- Second stop for a sliding device rail, on the left rib of a busbar adapter. It stays in place in normal use and is levered off, without opening the housing, when the rail must come off.
- Datum: the rib's outer flank and front face.
- Side holes in the flank: 1.4 mm wide, 3.5 mm deep, 5 mm apart, 3 mm behind the front face.
- Groove in the same flank: 5.8 to 8 mm behind the front face, 1.2 mm deep. A deck closes the space at 8 mm.
- The rail's skirt to be stopped runs 0.2 to 4 mm outside the flank.
- Room outside the flank: 4 mm, up to the adapter's side.
- Load: up to 59 N along the rib. Indoors, -25 to +55 °C, V0.
- One per adapter, 30,000 a year.

Everything this stop can hold on to is in the rib's flank, so it plugs in sideways. Three pegs of 1.5 mm press into the 1.4 mm holes. Under 59 N they see 59 / 5.3 = 11 MPa in shear. Their ends taper over the last 0.5 mm to find the holes.

A lip reaches 1 mm into the groove and steadies the tab against turning about the row of pegs. A pad on the flank sets its depth.

The stop itself is a fin 1.4 mm thick and 16 mm long, with a rounded front edge. It stands 2.2 to 3.6 mm outside the flank, in the path of the rail's skirt.

I use PA6 V0, which is tough enough for pegs that are pressed in and levered out again. Pegs, pad, lip and fin all face one way, so a plain two-plate mould is enough, parted at the fin's inner face.

The part in FreeCAD (millimetres):

```python
"""Rounded tab. Fin plugged into the side of the left rib; it is levered off to let the rail pass.

x is measured from the adapter's middle, so the rib's outer flank lies at x = -23; y runs back from the rib's front face.
"""

import math
import FreeCAD as App
import Part
from FreeCAD import Vector

DRAFT = 0.5
PLAY = 0.2
DECK = 8
RIB_OUT = 23
GROOVE_X, GROOVE_Y = 21.8, 5.8
PITCH = 5
SIDE_HOLE_D = 1.4
SIDE_HOLE_Y = 3
BLADE_HALF = 8
BLADE_OUT = -26.6
BLADE_IN = -25.2
BLADE_END = 2.1
BLADE_CROWN = 0.2
BLADE_GRIP = 0.1


def inset(length):
    """How far the draft brings a side in over a length."""
    return length * math.tan(math.radians(DRAFT))


def pull(front, rear, half, x0, x1):
    """A block from front to rear in y and half each way in z, pulled from x0 to x1 with draft."""
    (low, a), (high, b) = sorted([(x0, 0), (x1, inset(abs(x1 - x0)))])
    # The wedge narrows along y: a half turn about the diagonal swaps x and y
    wedge = Part.makeWedge(front + a, low, -half + a, -half + b, front + b,
                           rear - a, high, half - a, half - b, rear - b)
    return wedge.rotated(Vector(0, 0, 0), Vector(1, 1, 0), 180)


half, rear = BLADE_HALF - 1, DECK - 0.1

# The blade's crown is an arc through its two ends, drafted into a cone
rise = BLADE_END - BLADE_CROWN
radius = (BLADE_HALF ** 2 + rise ** 2) / (2 * rise)
thick = BLADE_IN - BLADE_OUT
crown = Part.makeCone(radius, radius - inset(thick), thick,
                      Vector(BLADE_IN, BLADE_CROWN + radius, 0), Vector(-1, 0, 0))
blade = pull(BLADE_CROWN - 1, rear, BLADE_HALF, BLADE_IN, BLADE_OUT).common(crown)

# A pad on the rib, a lip in its groove, and three pegs tight in its side holes
parts = []
for front, x in ((BLADE_END - PLAY, -RIB_OUT), (GROOVE_Y + 0.1, -GROOVE_X - PLAY)):
    parts.append(pull(front, rear, half, BLADE_IN, x))
r = (SIDE_HOLE_D + BLADE_GRIP) / 2
tip_r = r - 0.5 * math.tan(math.radians(25))
for k in (-1, 0, 1):
    place = Vector(-RIB_OUT, SIDE_HOLE_Y, k * PITCH)
    parts.append(Part.makeCylinder(r, 2.7, place, Vector(1, 0, 0)))
    parts.append(Part.makeCone(r, tip_r, 0.5, place + Vector(2.7, 0, 0), Vector(1, 0, 0)))

result = blade.multiFuse(parts).removeSplitter()
Part.show(result)
```
